- Output ring of a robot joint reducer: it runs on crossed rollers and carries an internal gear and the driven link.
- Heights are from the rollers' middle plane, forward plus.
- 40 rollers, 3.5 × 3.4 mm, crossed at 90°, on a 59 mm circle; up to 430 N each. The outer ring's land is 59.2 mm across.
- A fixed thin diaphragm lies at −3.9; a toothed tube, 44.4 mm across, passes through the middle.
- The gear seats at +7.3 with a 46.99 mm hub reaching back to +6.0. On a 53 mm circle: eight M3 from 0°, four M2.5 from −22.5°, and a 2.5 × 6 dowel at 22.5°, 2 mm proud.
- A rubber seal lip, 57.5 mm free, runs at about +4.6; this ring is pushed through it from behind.
- 69.5 N m and 60 N m of tilt at worst. 3,000 are made a year.

One ring has to be both raceway and threaded flange. 100Cr6 tube is turned, drilled and tapped soft, only the raceway is hardened, and the ring is ground.

The bore is 45 mm, which clears the toothed tube by 0.3 mm a side. The rear face stops 0.7 mm short of the diaphragm, and a 0.8 mm chamfer clears the bend beside it. The V groove leaves 4.4 mm of steel to the bore. Its lands are 58.8 mm across, 0.2 from the outer ring, so on that side the flanks reach past the rollers' faces.

In front, the ring falls to 58 mm for the seal. A cone at the front end starts at 57 mm, inside the free lip, and leads it on without folding it.

A 47 mm recess centres the gear's hub, with 0.3 mm left beneath it so that the face seats first. Threads are 4.2 mm deep, 1.4 times the M3.

The model, in OpenSCAD:

```openscad
// Inner ring, built about Z with its rear face on z = 0; the rollers' middle plane is at z = 3.2, and +Z is forward.

$fn = 96;
RING_FN = 240;
eps = 0.01;

BREAK = 0.3;  // lead-ins and edge breaks
FINE_BREAK = 0.1;
PIN_PRESS = 0.02;
PIN_ROOM = 1;  // beyond a dowel in its blind hole
PITCH = [[2.5, 0.45], [3, 0.5], [4, 0.7]];  // ISO metric coarse
DRILL_POINT = 140;
RACE_PCD = 59;
RACE_Z = 5.7;  // above the outer ring's rear face
LAND_GAP = 0.2;  // between the rings beside the raceway, so that the flanks reach past the rollers' faces
INNER_LAND_D = RACE_PCD - LAND_GAP;
LAND_END = 2.9;  // in front of the raceway's middle; there both lands fall back at 45 degrees, clear of the seal
ROLLER_D = 3.5;
RACE_PRELOAD = 0.002;  // the channel is ground so much narrower than the rollers: no play
VEE = (ROLLER_D - RACE_PRELOAD) / sqrt(2);  // from the rollers' circle to the apex of either groove
RELIEF_W = 0.5;  // grinding relief and grease way, past the apex
RELIEF_DEPTH = 0.1;
INNER_D = 58;  // also the land of the lip seal
INNER_BORE = 45;
INNER_W = 10.5;
INNER_SET_IN = 2.5;  // from the outer ring's rear face: room for the diaphragm
INNER_CHAMFER = 0.8;  // clears the diaphragm's radius
SEAL_LEAD = 0.5;  // an 18 degree cone that starts 0.25 a side inside the free lip
SEAL_LEAD_L = 1.5;
OUTPUT_THREAD = 3;
THREAD_DEPTH = 4.2;
THREAD_DRILL_DEPTH = 5;
SPLINE_PIN_D = 2.5;
SPLINE_PIN_L = 6;
SPLINE_PIN_PROUD = 2;
SPLINE_HUB_D = 47;
SPLINE_HUB_L = 1.3;
OUTPUT_PCD = 53;
OUTPUT_COUNT = 8;
SPLINE_SCREW = 2.5;
SPLINE_SCREW_COUNT = 4;
SPLINE_SCREW_ANGLE = -180 / OUTPUT_COUNT;
SPLINE_PIN_ANGLE = 180 / OUTPUT_COUNT;
INNER_RACE_Z = RACE_Z - INNER_SET_IN;
INNER_PIN_DEPTH = SPLINE_PIN_L - SPLINE_PIN_PROUD + PIN_ROOM;

module circle_of(pcd, count, start = 0) {
    for (k = [0 : count - 1])
        rotate([0, 0, start + 360 * k / count])
            translate([pcd / 2, 0, 0])
                children();
}

// What a drill takes out below z = 0: countersunk mouth, thread at its major diameter, and the point.
module drilled(d, depth, mouth, thread_d = 0, thread_depth = 0) {
    top = (thread_d > 0 ? thread_d : d) / 2;
    thread = thread_d > 0 ? [[top, -thread_depth], [d / 2, -thread_depth]] : [];
    rotate_extrude()
        polygon(concat(
            [[0, eps], [top + mouth, eps], [top + mouth, 0], [top, -mouth]],
            thread,
            [[d / 2, -depth], [0, -depth - d / 2 / tan(DRILL_POINT / 2)]]
        ));
}

module tapped(thread, thread_depth, drill_depth, mouth) {
    drilled(thread - lookup(thread, PITCH), drill_depth, mouth, thread, thread_depth);
}

// Corners of a 90 degree raceway with its relief, from rear to front.
function vee_groove(land_r, z) =
    let (
        apex = RACE_PCD / 2 - VEE,
        mouth = land_r - apex,
        neck = apex + RELIEF_W / 2,
        bottom = apex - RELIEF_DEPTH
    )
    [
        [land_r, z - mouth],
        [neck, z - RELIEF_W / 2],
        [bottom, z - RELIEF_W / 2],
        [bottom, z + RELIEF_W / 2],
        [neck, z + RELIEF_W / 2],
        [land_r, z + mouth]
    ];

// Corners of the slope from the land of the raceway at z to the face in front of it.
function land_step(land_r, beside_r, z) =
    [[land_r, z + LAND_END], [beside_r, z + LAND_END + abs(beside_r - land_r)]];

module inner_ring_section() {
    r = INNER_D / 2;
    land = INNER_LAND_D / 2;
    bore = INNER_BORE / 2;
    pilot = SPLINE_HUB_D / 2;
    pilot_z = INNER_W - SPLINE_HUB_L - BREAK;
    polygon(concat(
        [[bore + INNER_CHAMFER, 0], [land - BREAK, 0], [land, BREAK]],
        vee_groove(land, INNER_RACE_Z),
        land_step(land, r, INNER_RACE_Z),
        [
            [r, INNER_W - SEAL_LEAD_L],
            [r - SEAL_LEAD, INNER_W],
            [pilot + BREAK, INNER_W],
            [pilot, INNER_W - BREAK],
            [pilot, pilot_z],
            [bore, pilot_z],
            [bore, INNER_CHAMFER]
        ]
    ));
}

difference() {
    rotate_extrude($fn = RING_FN)
        inner_ring_section();
    translate([0, 0, INNER_W]) {
        circle_of(OUTPUT_PCD, OUTPUT_COUNT)
            tapped(OUTPUT_THREAD, THREAD_DEPTH, THREAD_DRILL_DEPTH, FINE_BREAK);
        circle_of(OUTPUT_PCD, SPLINE_SCREW_COUNT, SPLINE_SCREW_ANGLE)
            tapped(SPLINE_SCREW, THREAD_DEPTH, THREAD_DRILL_DEPTH, FINE_BREAK);
        circle_of(OUTPUT_PCD, 1, SPLINE_PIN_ANGLE)
            drilled(SPLINE_PIN_D - PIN_PRESS, INNER_PIN_DEPTH, BREAK);
    }
}
```
